A blower stands on the deck of a shallow air chamber and blows straight down toward a filter. Something must keep the jet off the filter and spread the air along it.

- Outlet in the deck: 200 mm along the filter by 100 mm across, centred on the datum. Flow: 1150 m³/h.
- The chamber is 1220 mm long, 450 mm wide, and 60.8 mm high under the deck. The filter's pleats begin about 14 mm below the chamber's floor.
- Four nuts for the blower stand 4 mm proud under the deck, at ±118 mm along, and at 62 and -142 mm across.
- A clean filter resists with about 130 Pa.
- The deck is 1.2 mm steel, carries a 5 kg blower and can be welded.
- The part must not shed particles.
- Quantity: 400 a year.

At the outlet the air moves at 0.319 / 0.02 = 16 m/s, with a velocity pressure of about 154 Pa. That is more than the clean filter's resistance, so a perforated plate could still leave a fast patch. I make the plate solid.

I fold a channel from 1.21 mm DC01: 360 mm long, 380 mm wide and 46 mm deep, with 20 mm flanges welded to the deck. Its walls close the short way across the chamber, and its open ends send the air both ways along the filter. The two ends together pass 2 x 379 x 45 mm = 0.034 m², so the speed falls to about 9 m/s. Some 28 mm stays free between channel and pleats for air to reach the filter's middle.

The channel spans all four nuts, which go in first, and it stiffens the thin deck under the blower. Four bends make it, and powder coat seals its surface.

CAD program (CadQuery, mm):

```python
"""Baffle. A plain channel under the blower: it takes the jet, turns it both ways along the filter, and stiffens the deck."""

import cadquery as cq

T = 1.21  # stock sheet: 18 gauge
BEND_R = 1.5  # inside radius
LAP = 20
BAFFLE_L, BAFFLE_W, BAFFLE_H = 360, 380, 46

y = BAFFLE_W / 2
y_in, y_out = y - T / 2, y + T / 2  # faces of the side walls
z_in, z_out = -BAFFLE_H + T / 2, -BAFFLE_H - T / 2  # faces of the floor

result = (
    cq.Workplane("YZ")
    .polyline([
        (-y - LAP, 0), (-y_in, 0), (-y_in, z_in), (y_in, z_in), (y_in, 0), (y + LAP, 0),
        (y + LAP, -T), (y_out, -T), (y_out, z_out), (-y_out, z_out), (-y_out, -T), (-y - LAP, -T),
    ])
    .close()
    .extrude(BAFFLE_L / 2, both=True)
)

# bends: inside and outside corner of each
for side in (-1, 1):
    for corner_y, corner_z, radius in [
        (y_out, -T, BEND_R),
        (y_in, 0, BEND_R + T),
        (y_in, z_in, BEND_R),
        (y_out, z_out, BEND_R + T),
    ]:
        corner = cq.selectors.NearestToPointSelector((0, side * corner_y, corner_z))
        result = result.edges(corner).fillet(radius)
```
